Rain, dust and spray must stay out of the open end of a robot's arm, a rectangular aluminium tube 30 mm wide and 20 mm high with 1.5 mm walls. A 12 mm round bar crosses the tube from side to side, its axis 11 mm from the open end and at mid-height; it is pushed in and bonded after the closure is in place. The closure carries no load beyond the shaking of quick moves, about one a second, and must not work loose. There are six arms to a robot, or 72 a year.

The bar is there anyway, so it can hold the closure, and no glue or screw is needed for that. I give the plug a spigot that reaches 22 mm into the tube, with a 12.4 mm cross hole for the bar. Once the bar is through, the plug can't come out.

The spigot is 26.6 x 16.6 mm, which leaves 0.4 mm of play in the tube's 27 x 17 mm. Above and below the hole 2.1 mm of material remains, enough for a part that only holds itself. A 2 mm end plate covers the tube's cut edge and is flush with its outside. Alone it would not keep water out: the play on the bar lets the plate stand up to 0.2 mm off the edge, and rain would creep in past the loose spigot. Before the plug is pushed in, a 1 mm bead of neutral-cure silicone therefore goes round the spigot, against the end plate, and seals it to the tube. That also stops the plug from rattling, and is too little to reach the holes where the bar is bonded.

It is printed in nylon powder. At 72 a year a mould would not repay its cost, and the material is tough and light at the end of a fast arm. It is printed with the end plate down, and dyed black.

CAD program (FreeCAD, mm):

```python
"""Arm plug. Its origin is on the bar's axis, in the middle of the tube; x runs out of the tube, whose open end is at x = 11, and z is up."""

import FreeCAD as App
import Part
from FreeCAD import Vector

PRINT_PLAY = 0.4
TUBE_PLAY = 0.4
ARM_TUBE = (30, 20, 1.5)
ARM_OVERHANG = 11
ELBOW_BAR = 12
HUB_WIDTH, HUB_SPIGOT = (side - 2 * ARM_TUBE[2] - TUBE_PLAY for side in ARM_TUBE[:2])
REARWARD = Vector(0, 1, 0)


def plate(x, thickness, width, length, radius):
    """A plate from x onwards, centred on the x axis, with its four corners rounded."""
    box = Part.makeBox(thickness, width, length, Vector(x, -width / 2, -length / 2))
    return box.makeFillet(radius, [e for e in box.Edges if e.BoundBox.XLength > thickness / 2])


flange = plate(ARM_OVERHANG, 2, *ARM_TUBE[:2], 1)  # a 1 mm bead of silicone seals it to the tube
spigot = plate(-ARM_OVERHANG, 2 * ARM_OVERHANG, HUB_WIDTH, HUB_SPIGOT, 1)
bore = Part.makeCylinder((ELBOW_BAR + PRINT_PLAY) / 2, HUB_WIDTH, Vector(0, -HUB_WIDTH / 2, 0), REARWARD)
plug = flange.fuse(spigot).removeSplitter().cut(bore)

result = plug
Part.show(result)
```
